- This is the standing ring of a ball bearing that swivels in its housing.
- Datums: shaft axis and balls' plane.
- Housing: spherical seat, 39.99 mm, reaching 7 mm each side. Grease arrives in a groove 1.2 to 4.0 mm in front. The ring tilts 5° any way and must keep that groove covered.
- Behind the plane, the seat has a 19 mm high loading slot at each side, through which the bearing insert goes in edge first before it is swung square. There a 1.5 × 2 mm grooved pin can stop the ring turning.
- Balls: eight of 6.747 mm on a 28.5 mm pitch circle; the inner groove's floor is 21.743 mm across; total radial play 0.02.
- Cage: 32 mm across.
- Seals, one each side: steel washer 34 mm across, its inner face 4.8 mm from the plane; rubber bead 35.2 mm across, ending at 6.0.
- Flingers: 33.6 mm across, outer face at 7.0.
- Load: 4.8 kN radial at rest, 3 kN on the worst ball.
- 200,000 a year; no forge available.

With 3 kN on one ball the raceway must be hard and ground, so the ring is 100Cr6, turned from tube because there is no forge, then hardened through. The groove radius is 3.5 mm, 52% of the ball, with 2.4 mm of steel behind it.

The outside is a 40 mm sphere, 14 mm wide. At 5° of tilt it still covers the housing's groove by 0.8 mm. A channel 1.5 mm wide, centred 3.7 mm in front, crosses that groove at any tilt. From it a 1.2 mm hole enters between the raceway's edge at 2.7 mm and the seal's shoulder at 4.8, so it touches neither.

The 32.8 mm bore leaves a shoulder that each seal's washer laps by 0.6 mm a side. A 35 mm groove behind a 34.2 mm recess makes a 0.4 mm ledge for the bead. The pin's hole is blind, 1.2 mm deep along its wall, and leaves 0.8 mm of pin standing in the slot.

The part in FreeCAD (millimetres):

```python
"""Outer ring. Sphere, grease channel and the pin's blind hole outside; raceway, two seal grooves and the grease hole inside."""

import math

import FreeCAD as App
import Part
from FreeCAD import Vector

SPHERE_D = 40
PORT_LEAN = 45
OUTER_W = 14
OUTER_EDGE = 0.8
RECESS_D = 34.2
OUTER_BORE, SEAL_GROOVE_D, SEAL_GROOVE_W = 32.8, 35, 1.1
FEED_D, FEED_Z = 1.2, 3.7  # grease hole
CHANNEL_D, CHANNEL_W = 38, 1.5  # leads round the sphere to that hole, and crosses the housing's groove however the ring is tilted
PIN_D = 1.5
PIN_L = 2
PIN_DEEP = 1.2
PIN_AT, PIN_LEAN = -12, 11.5  # it lies in the right loading slot, also while the insert is swung in
BALL_D = 6.747
PITCH_D = 28.5
RACE_R = 3.5
PLAY = 0.02
OUTER_RACE = (PITCH_D + BALL_D + PLAY / 2) / 2 - RACE_R
SEAL_Z = 4.8
X, Y, Z = Vector(1, 0, 0), Vector(0, 1, 0), Vector(0, 0, 1)
PIN = App.Placement(Vector(), App.Rotation(Z, PIN_AT) * App.Rotation(Y, 90 + PIN_LEAN)) * App.Placement(
    Vector(0, 0, SPHERE_D / 2), App.Rotation()
)
FEED = App.Placement(Vector(0, 0, FEED_Z), App.Rotation(Z, -PORT_LEAN) * App.Rotation(X, -90))


def on_sphere(z):
    return Vector(math.sqrt((SPHERE_D / 2) ** 2 - z**2), 0, z)


def arc(start, middle, end):
    return Part.Arc(start, middle, end).toShape()


# one side, from the raceway out: seal groove, recess and the rounded outer edge
race_z = math.sqrt(RACE_R**2 - (OUTER_BORE / 2 - OUTER_RACE) ** 2)
edge_r = SPHERE_D / 2 - OUTER_EDGE
edge_z = OUTER_W / 2 - OUTER_EDGE
edge_centre = Vector(math.sqrt(edge_r**2 - edge_z**2), 0, edge_z)
edge_start = edge_centre + Z * OUTER_EDGE
edge_angle = (math.asin(edge_z / edge_r) + math.pi / 2) / 2
edge_middle = edge_centre + Vector(math.cos(edge_angle), 0, math.sin(edge_angle)) * OUTER_EDGE
edge_end = edge_centre * (SPHERE_D / 2 / edge_r)
side = Part.makePolygon([
    Vector(OUTER_BORE / 2, 0, race_z),
    Vector(OUTER_BORE / 2, 0, SEAL_Z),
    Vector(SEAL_GROOVE_D / 2, 0, SEAL_Z),
    Vector(SEAL_GROOVE_D / 2, 0, SEAL_Z + SEAL_GROOVE_W),
    Vector(RECESS_D / 2, 0, SEAL_Z + SEAL_GROOVE_W),
    Vector(RECESS_D / 2, 0, OUTER_W / 2),
    edge_start,
]).Edges + [arc(edge_start, edge_middle, edge_end)]

# the other side, back to the raceway
other_side = [e.mirror(Vector(), Z) for e in reversed(side)]

# raceway
race = arc(
    Vector(OUTER_BORE / 2, 0, -race_z),
    Vector(OUTER_RACE + RACE_R, 0, 0),
    Vector(OUTER_BORE / 2, 0, race_z),
)

# sphere with the grease channel
low, high = FEED_Z - CHANNEL_W / 2, FEED_Z + CHANNEL_W / 2
outside = [arc(edge_end, on_sphere((edge_end.z + high) / 2), on_sphere(high))]
outside += Part.makePolygon([
    on_sphere(high),
    Vector(CHANNEL_D / 2, 0, high),
    Vector(CHANNEL_D / 2, 0, low),
    on_sphere(low),
]).Edges
outside.append(arc(on_sphere(low), on_sphere(0), Vector(edge_end.x, 0, -edge_end.z)))

section = Part.Face(Part.Wire(side + outside + other_side + [race]))
ring = section.revolve(Vector(), Z, 360)

feed = Part.makeCylinder(FEED_D / 2, SPHERE_D)
ring = ring.cut(feed.transformed(FEED.toMatrix()))

tip = 0.3 * PIN_D
pin_hole = Part.makeCylinder(PIN_D / 2, PIN_L, Vector(0, 0, -PIN_DEEP))
pin_hole = pin_hole.fuse(Part.makeCone(0, PIN_D / 2, tip, Vector(0, 0, -PIN_DEEP - tip)))
ring = ring.cut(pin_hole.transformed(PIN.toMatrix()))

result = ring
Part.show(result)
```
